- A rocking arm on the right of a shelf-carrying robot. It joins a drive wheel's gearbox to the castor behind it, so that both stay on the floor.
- Datum: wheel axis on the gearbox's mounting face; x forward, y up, z outward.
- Gearbox, from inboard: pilot 90, eight M6 on a 109 circle.
- Pivot: 25 mm pin at x = -235, y = 8, in a fork 70.4 wide centred on z = 8. Two bushes 32 across and 25 long, with flanges 39 by 3.5.
- Castor: plate 96 square, its top at y = 4, centre x = -350, z = -55, four M8 on a 76 square, trail 26.
- Spring and stops: a 20 mm post at x = 190, z = 30. The spring, 42 across, sits at y = -5; inside it the post's shoulder, 30 across, meets the same face as the upper stop. A stop boss 32 across meets the arm at y = -25.
- Motion: -1.1 to +1.5 degrees.
- Loads: castor 5.5 kN; tyre 1.85 kN at z = 45; spring up to 400 N.
- 2,000 a year.

The arm links four interfaces in different planes, so I cast it in ductile iron and mill only the seats. A weldment would need the same milling after the welding had pulled it.

A 16 mm web runs from nose to tail and widens to a 130 mm ring round the gearbox pilot. The castor sits inboard of the web, so a shelf reaches in over its plate. With the castor trailing inward, 5.5 kN acts 81 mm from the web and twists it, so the shelf runs on to the pivot as a gusset. I estimate about 170 MPa at the worst place, still to be tested, against a yield above 250.

The pivot boss is 63 long. With two 3.5 flanges it leaves 0.4 mm of end play in the fork. The nose ends in an eye 20 mm thick with a 24 mm hole, so the post stays clear as the arm tilts. Draft of 1.2 to 2 degrees lets the pattern draw.

The part in CadQuery (millimetres):

```python
"""Rocker right."""

import math
import cadquery as cq

CASTOR_X = 350
CASTOR_Y = 250
CASTOR_H = 104
CASTOR_BOLT = 38
CASTOR_PLATE = 96
WHEEL_D = 200
AXLE_Z = WHEEL_D / 2
ROCKER_Y, ROCKER_T, ROCKER_R, GEARBOX_PILOT_D, GEARBOX_PCD = 305, 16, 65, 90, 109
PIVOT_X = 235
PIVOT_Z = 108
PIVOT_BORE_D = 32
PIVOT_BOSS_D = 52
PIVOT_BOSS_L = 63
EYE_W, EYE_Z0, EYE_Z1, EYE_HOLE_D, SHELF_T = 54, 75, 95, 24, 16  # the nose's eye rides on a post, between the post's boss and its shoulder
SPRING_D = 42
POST_X = 190
POST_Y = 335
POST_BOSS_D = 32
LEAD_IN = 0.6


def rounded(points):
    """A sketch through (x, y) corners; a third number rounds that corner."""
    sketch = cq.Sketch().polygon([p[:2] for p in points + points[:1]])
    for x, y, radius in (p for p in points if len(p) > 2):
        sketch = sketch.reset().vertices(cq.selectors.NearestToPointSelector((x, y, 0))).fillet(radius)
    return sketch.reset()


def cone(place, d, z1, draft=2):
    """A drafted boss that stands on z = 0 and is d across at z1."""
    foot = d / 2 + abs(z1) * math.tan(math.radians(draft))
    return cq.Workplane(obj=cq.Solid.makeCone(foot, d / 2, abs(z1), cq.Vector(*place, 0), cq.Vector(0, 0, math.copysign(1, z1))))


def seat(place, d, mouth, floor):
    """A bore that fits something, with a lead-in chamfer at the mouth."""
    way = math.copysign(1, floor - mouth)
    return (
        cq.Workplane("XZ")
        .polyline([(0, mouth - way), (d / 2 + LEAD_IN, mouth - way), (d / 2 + LEAD_IN, mouth), (d / 2, mouth + way * LEAD_IN), (d / 2, floor), (0, floor)])
        .close()
        .revolve(360, (0, 0), (0, 1))
        .translate((*place, 0))
    )


ROCKER_PIVOT, BOSS_ENDS = (PIVOT_X, PIVOT_Z - AXLE_Z), [(ROCKER_T + way * PIVOT_BOSS_L) / 2 for way in (-1, 1)]
SHELF_Y, SHELF_X, SHELF_REACH = CASTOR_H - AXLE_Z, (CASTOR_X - CASTOR_PLATE / 2, CASTOR_X + CASTOR_PLATE / 2), ROCKER_Y - CASTOR_Y + CASTOR_PLATE / 2
SHELF_SEAT = (SHELF_X[0] - 3, SHELF_X[1] + 25, -SHELF_REACH - 15, -4)  # the milled face over the castor's plate, in x and z
ROCKER_EYE, EYE_FACES, EYE_SEATS_D = (-POST_X, POST_Y - ROCKER_Y), (EYE_Z0 - AXLE_Z, EYE_Z1 - AXLE_Z), (POST_BOSS_D + 6, SPRING_D + 1)


def rocker_casting():
    """The left one. The gearbox's face lies on z = 0, the axle is z, and y is up."""
    pivot_y, low, high = ROCKER_PIVOT[1], EYE_FACES[0] - 3.5, EYE_FACES[1] + 4.5
    nose, tail, back = -POST_X - EYE_W / 2, CASTOR_X + 32, SHELF_Y + SHELF_T + 2
    web = [(nose, low, 4), (-130, low, 60), (-80, -38, 40), (-36, -ROCKER_R, 40), (36, -ROCKER_R, 40), (108, pivot_y - 42, 40), (PIVOT_X + 20, pivot_y - 32, 40), (tail, -8, 6),
           (tail, back), (CASTOR_X - 10, back), (PIVOT_X + 20, pivot_y + 25, 40), (PIVOT_X - 50, pivot_y + 25, 60), (36, ROCKER_R, 40), (-36, ROCKER_R, 40), (-85, 10, 30),
           (-140, high, 60), (nose, high, 4)]
    eye = [(nose, low, 4), (nose + EYE_W, low, 4), (nose + EYE_W, high, 4), (nose, high, 4)]
    shelf = [(PIVOT_X, SHELF_Y - 5), (SHELF_X[1], SHELF_Y - 5), (SHELF_X[1], back), (PIVOT_X, back)]
    gusset = [(PIVOT_X - 1, -16), (PIVOT_X + 42, -16, 20), (SHELF_SEAT[0] - 6, -72, 15), (SHELF_SEAT[0] - 4, -SHELF_REACH - 1), (PIVOT_X - 1, -SHELF_REACH - 1)]

    # The castor's shelf reaches inboard, and runs on to the boss as a gusset
    rocker = cq.Workplane("XY").polyline(shelf).close().extrude(-SHELF_REACH, taper=1.2)
    rocker = rocker.cut(cq.Workplane("XZ").placeSketch(rounded(gusset)).extrude(30, both=True))
    rocker = rocker.union(cq.Workplane("XY").placeSketch(rounded(web)).extrude(ROCKER_T, taper=2))
    for end in BOSS_ENDS:
        rocker = rocker.union(cone(ROCKER_PIVOT, PIVOT_BOSS_D, end))
    return rocker.union(cq.Workplane("XY").placeSketch(rounded(eye)).extrude(ROCKER_EYE[1] + EYE_W / 2, taper=2))


def make_rocker_left():
    x0, x1, z0, z1 = SHELF_SEAT
    rocker = rocker_casting()
    rocker = rocker.cut(seat((0, 0), GEARBOX_PILOT_D, 0, 20))
    rocker = rocker.cut(cq.Workplane("XY").workplane(offset=-1).polarArray(GEARBOX_PCD / 2, 22.5, 360, 8).circle(3).extrude(21))
    for end in BOSS_ENDS:
        rocker = rocker.cut(seat(ROCKER_PIVOT, PIVOT_BORE_D, end, ROCKER_T / 2))

    milled = rounded([(x0, z0), (x1, z0), (x1, z1), (x0, z1, 10)])
    rocker = rocker.cut(cq.Workplane("XZ").workplane(offset=-SHELF_Y).placeSketch(milled).extrude(SHELF_Y + 10))
    rocker = rocker.cut(
        cq.Workplane("XZ", origin=(CASTOR_X, 30, CASTOR_Y - ROCKER_Y))
        .rarray(2 * CASTOR_BOLT, 2 * CASTOR_BOLT, 2, 2)
        .circle(4)
        .extrude(30)
    )

    eye_x, eye_z = ROCKER_EYE
    rocker = rocker.cut(cq.Workplane("XZ", origin=(eye_x, EYE_FACES[0], eye_z)).circle(EYE_SEATS_D[0] / 2).extrude(40 + EYE_FACES[0]))
    rocker = rocker.cut(cq.Workplane("XZ", origin=(eye_x, 10, eye_z)).circle(EYE_SEATS_D[1] / 2).extrude(10 - EYE_FACES[1]))
    return rocker.cut(cq.Workplane("XZ", origin=(eye_x, 10, eye_z)).circle(EYE_HOLE_D / 2).extrude(50))


result = make_rocker_left().mirror("YZ")
```
